Two of these carry the front of a two-wheeled toy robot, sliding on the floor. They also stop its lifting fork at the bottom. Datum: the floor below the decks' front edge; forward and up, in mm.

- Two decks, 2.5 thick, undersides at 14 and 46.5, each with a slot 4.1 wide and 4.5 deep from its front edge.
- A front panel, 2.5 thick, starts 1.5 ahead and stands from 14 to 46.5 high. It is slotted from its lower edge up to 30.
- The lowered fork's cross tie lies flat at 30 degrees, falling forward. Its rear edge touches 59.4 ahead, 14 high, and it reaches 16 down the slope. The force is about 1.5 N per wedge.
- Two motor leads cross 11.5 behind the datum, 28 to 38 high. They are already in place when this part is pushed on from the front.
- Room: 27 behind to 95 ahead.
- Smooth indoor floors; assembly without glue; 20,000 a year.

The fork's tie fixes one line, a 30-degree slope through a point 14 mm up. I extend it both ways: up to 53.5 mm, clear of the upper deck, and down to a nose 1.5 mm high, 81 mm ahead. The same edge is then ramp and fork stop.

The deck slots ask for 4 mm sheet, and plywood cut by laser gives this long profile in one piece. Underneath, about 13 mm of flat sole behind the nose slides on the floor, with a 20 mm radius leading into it.

Two laps, 2.6 mm wide and 9.5 mm deep, open to the rear and slide over the decks. A third runs from the top down to 30 mm for the front panel. Each has a pair of crush ribs 2.3 mm apart, which grip the 2.5 mm sheets.

As drawn, the part doesn't seat. Its deck laps end 10 mm behind the datum, but the decks' slots end at 4.5 mm, so it stops 10 - 4.5 = 5.5 mm too far forward, with the ramp about 3 mm too high under the fork's tie. The slots in both decks must be cut 10 mm deep. Laps 15 mm deep would seat it too, but would leave under 2 mm of plywood between the upper one's end and the ramp.

The leads are in place first, so a closed hole would not pass them. Their opening, 13 mm high and 12.5 mm deep, is therefore open to the rear.

CAD program (build123d, mm):

```python
"""Front wedge. Origin on the floor under the decks' front edge. Ramp, skid, front clip and the fork's lower stop in one."""

from math import radians, tan
from build123d import *

THIN = 2.5                  # birch modelling ply: decks, front panel, the fork's tie
THICK = 4                   # all that stands fore and aft
PLAY = 0.1                  # slots are this much over their sheet
GRIP = 0.2                  # and the gap between their crush ribs this much under it
RIB_R = 1.5
RIB_AT = 2.5
LEAD_IN = 0.4               # at the mouths of the laps
DECK_GAP = 30
LOWER_Z = 14
FLOOR_Z = LOWER_Z + THIN    # the floor of the bay
TOP_Z = FLOOR_Z + DECK_GAP
DECK_Z = TOP_Z + THIN       # the upper face of the top deck
WEDGE_LAP = 10
WEDGE_HOOK = 19.5
WEDGE_LIP = 4.5
WEDGE_SLOPE, WEDGE_CREST = 30, 9
WEDGE_TIP, WEDGE_SOLE = 1.5, 15                 # the wedges are the front skids
WAY_L, WAY_H, TIP_R = 12.5, 13, 0.7             # the motor leads' way; the corners of the nose
FRONT_GAP = 1.5
FRONT_LAP_Z = 30
WEDGE_TOP = DECK_Z + WEDGE_LIP
TYRE_D = 66
AXLE_Z = TYRE_D / 2


def rounded_outline(*corners):
    """A closed outline through (x, y) or (x, y, radius)."""
    with BuildSketch(mode=Mode.PRIVATE) as outline:
        with BuildLine():
            Polyline(*(c[:2] for c in corners), close=True)
        make_face()
        for x, y, radius in (c for c in corners if len(c) == 3):
            fillet(outline.vertices().sort_by_distance((x, y, 0))[0], radius)
    face = outline.face()
    return face if face.normal_at().Z > 0 else -face


def rib_gap(sheet):
    """From centre to centre of two crush ribs that face each other across a sheet."""
    return sheet - GRIP + 2 * RIB_R


def lap(sheet, depth, ribbed=False):
    """A cross-lap slot for a sheet, from its mouth at the origin along +y. One of two mating laps is ribbed."""
    w = (sheet + PLAY) / 2
    with BuildSketch(mode=Mode.PRIVATE) as opening:
        add(rounded_outline((-w - LEAD_IN, 0), (w + LEAD_IN, 0), (w, LEAD_IN), (w, depth), (-w, depth), (-w, LEAD_IN)))
        if ribbed:
            with Locations((0, depth - RIB_AT)), GridLocations(rib_gap(sheet), 0, 2, 1):
                Circle(RIB_R, mode=Mode.SUBTRACT)
    return opening.face()


top, bottom = WEDGE_TOP, LOWER_Z - WEDGE_LIP
nose = (top - WEDGE_TIP) / tan(radians(WEDGE_SLOPE)) - WEDGE_CREST
with BuildPart() as wedge:
    with BuildSketch():
        add(rounded_outline((-WEDGE_HOOK, top), (-WEDGE_HOOK, bottom), (5, bottom, 20),
                            (nose - WEDGE_SOLE, 0, 20), (nose, 0, TIP_R), (nose, WEDGE_TIP, TIP_R), (-WEDGE_CREST, top)))
        with Locations((-WEDGE_HOOK, LOWER_Z + THIN / 2), (-WEDGE_HOOK, TOP_Z + THIN / 2)):
            add(lap(THIN, WEDGE_HOOK - WEDGE_LAP, ribbed=True), rotation=-90, mode=Mode.SUBTRACT)
        with Locations((FRONT_GAP + THIN / 2, top)):                        # front panel's lap
            add(lap(THIN, top - FRONT_LAP_Z, ribbed=True), rotation=180, mode=Mode.SUBTRACT)
        with Locations((-WEDGE_HOOK, AXLE_Z)):                              # open, so that it slides past the leads
            RectangleRounded(2 * WAY_L, WAY_H, 3, mode=Mode.SUBTRACT)
    extrude(amount=THICK)

result = wedge.part
```
